A drum lying on its side has an opening in its top, and a plywood panel closes it. We need the piece that bridges the opening and carries the panel from above.

Give positions as distance from the drum's mouth, then height over its axis. The shell is level at 181 mm up to 350 mm, then curves down with a 105 mm radius. Three hoops stand 6 mm higher, at 0 to 65, 124 to 153 and 290 to 344 mm; the opening cuts through the last. The opening runs from 235 to 425 mm. The shell has an M4 hole at (218, 181) and another at (436, 136), where it slopes down at 55 degrees.

The panel is 4 mm thick, 182 mm long and 110 mm wide. It has three M4 holes on its centreline, at 36, 79 and 122 mm from its front edge, and should lie inside the opening.

Panel and fittings pull with 15 N in a fall. Blows from above are not rated. Black, dry use, one a year.

The two shell holes lie at different heights and slopes, so a flat bar with two bends joins them. I cut it from 2 mm S235, 30 mm wide, which a brake folds without a special tool. With 15 N in mid-span it bends with 0.7 N m, about 42 MPa beside a hole. A heavy blow could still dent it.

The front tab is level and folds at 238 mm, 3 mm past the opening's edge, so it lies flat on the shell. The long middle slopes down by under 9 degrees and holds the panel within the opening. The rear tab turns down to 55 degrees, so it touches the curved shell squarely at its screw.

Both tabs are 34 mm long with the hole 20 mm from the fold, clear of the bend. The panel's holes start 38 mm behind the front fold, which sets the panel 2 mm back from it. All five are 4.5 mm. The strap is tumbled and painted black.

CAD program (CadQuery, mm):

```python
"""Hatch strap."""

from math import atan2, cos, degrees, radians, sin
import cadquery as cq

CLEAR = {3: 3.4, 4: 4.5, 6: 6.6}  # clearance holes of metric screws
BARREL_R = 181
DOME_AT = 350
KNUCKLE_R = 105
OPENING_FROM = 235
HATCH_SCREWS = (38, 81, 124)  # along the strap's middle from its front fold
TIE_WIDTH, TIE_THICK, TIE_TAB, TIE_SCREW, TIE_REAR_ANGLE = 30, 2, 34, 20, 55  # hatch strap


def polar(r, angle):
    return cq.Vector(r * cos(radians(angle)), r * sin(radians(angle)))


def beside(path, distance):
    """The corners of the path that runs parallel to this one on its left."""
    along = [(b - a).normalized() for a, b in zip(path, path[1:])]
    lefts = [cq.Vector(-d.y, d.x) for d in along]
    mitres = [(a + b) * (1 / (1 + a.dot(b))) for a, b in zip([lefts[0], *lefts], [*lefts, lefts[-1]])]
    return [p + m * distance for p, m in zip(path, mitres)]


KNUCKLE_AT = BARREL_R - KNUCKLE_R
TIE_TOUCH = cq.Vector(DOME_AT, KNUCKLE_AT) + polar(KNUCKLE_R, 90 - TIE_REAR_ANGLE)
TIE_FRONT, TIE_REAR = cq.Vector(OPENING_FROM + 3, BARREL_R), TIE_TOUCH - polar(TIE_SCREW, -TIE_REAR_ANGLE)
TIE_PATH = [TIE_FRONT - cq.Vector(TIE_TAB, 0), TIE_FRONT, TIE_REAR, TIE_REAR + polar(TIE_TAB, -TIE_REAR_ANGLE)]
HATCH_SLOPE = degrees(atan2(TIE_REAR.y - TIE_FRONT.y, TIE_REAR.x - TIE_FRONT.x))
HATCH = cq.Location((0, TIE_FRONT.x, TIE_FRONT.y), (HATCH_SLOPE, 0, 0))
TIE_TABS = [
    cq.Location((0, TIE_FRONT.x - TIE_SCREW, BARREL_R)),
    cq.Location((0, TIE_TOUCH.x, TIE_TOUCH.y), (-TIE_REAR_ANGLE, 0, 0)),
]
TIE_HOLES = [*TIE_TABS, *[HATCH * cq.Location((0, y, 0)) for y in HATCH_SCREWS]]

outside = beside(TIE_PATH, TIE_THICK)
strap = (
    cq.Workplane("YZ")
    .polyline([(p.x, p.y) for p in TIE_PATH + outside[::-1]])
    .close()
    .extrude(TIE_WIDTH / 2, both=True)
)

# both folds turn down: inside radius below, outside radius above
for path, radius in ((TIE_PATH, TIE_THICK), (outside, 2 * TIE_THICK)):
    for fold in path[1:-1]:
        strap = strap.edges("|X").edges(cq.selectors.NearestToPointSelector((0, fold.x, fold.y))).fillet(radius)

for place in TIE_HOLES:
    strap = strap.cut(cq.Workplane(cq.Plane(place)).circle(CLEAR[4] / 2).extrude(2 * TIE_THICK, both=True))

result = strap
```
